Job: join a servo's output to the tower of a small solar tracker, and give the tower something to land on when it leans. All positions are from the turning axis.

- The servo's double-arm horn is 36 mm from tip to tip, with a 7.2 mm hub and tips 4.2 mm wide. Its arms are 1.5 mm thick. It must lie flush with the part's top face, because pads glued there take its screws. The hub is 3.7 mm deep.
- Two rails, 3 mm thick, stand on the top face parallel to the horn, their middles 8.5 mm either side of the axis. Each has a tab 24 mm wide and 3 mm long.
- Four fixed supports lie just below, between 22 and 25 mm from the axis.
- Torque 0.15 N m at stall; travel 180°.
- 3,000 a year, used indoors.

A disc of 51 mm diameter covers the supports out to their 25 mm faces with 0.5 mm over, at every angle of the turn. I laser-cut it from 3 mm plywood.

The horn's outline is cut right through, with 0.25 mm of play. The cut-out centres the disc on the servo and keys it against turning, while the screws into the pads hold it. A through cut also lets the 3.7 mm hub pass below the disc, which a blind pocket in 3 mm sheet could not.

Two slots of 3.25 × 24.25 mm take the rails' tabs. Between each slot and the cut-out for the hub, 3.1 mm of wood remains. That is the narrowest bridge, and it lies beside the middle of the long slots, where the rails glued into them stiffen it.

The model, in build123d:

```python
"""Turntable."""

from build123d import *

PLY = 3
PLAY = 0.25  # of a tab in its slot: takes a sheet 8 % over size, and the glue
HORN_REACH = 18
HORN_TIP_D = 4.2
HORN_HUB_D = 7.2
DISC_D = 51
UPRIGHT_W = 20
RAIL_FOOT = 24  # the tab that stands in the turntable
RAIL_X = (UPRIGHT_W - PLY) / 2


def horn_outline(play=0):
    """Hub and two tapered arms along x."""
    tip, tip_r, hub_r = HORN_REACH - HORN_TIP_D / 2, (HORN_TIP_D + play) / 2, (HORN_HUB_D + play) / 2
    with BuildSketch() as outline:
        Polygon((-tip, -tip_r), (0, 0.5 - hub_r), (tip, -tip_r), (tip, tip_r), (0, hub_r - 0.5), (-tip, tip_r), align=None)
        Circle(hub_r)
        with PolarLocations(tip, 2):
            Circle(tip_r)
    return outline.sketch


with BuildPart() as disc:
    with BuildSketch():
        Circle(DISC_D / 2)
        with GridLocations(2 * RAIL_X, 0, 2, 1):
            Rectangle(PLY + PLAY, RAIL_FOOT + PLAY, mode=Mode.SUBTRACT)
        add(horn_outline(PLAY), rotation=90, mode=Mode.SUBTRACT)  # centres and keys the disc
    extrude(amount=PLY)

result = disc.part
```
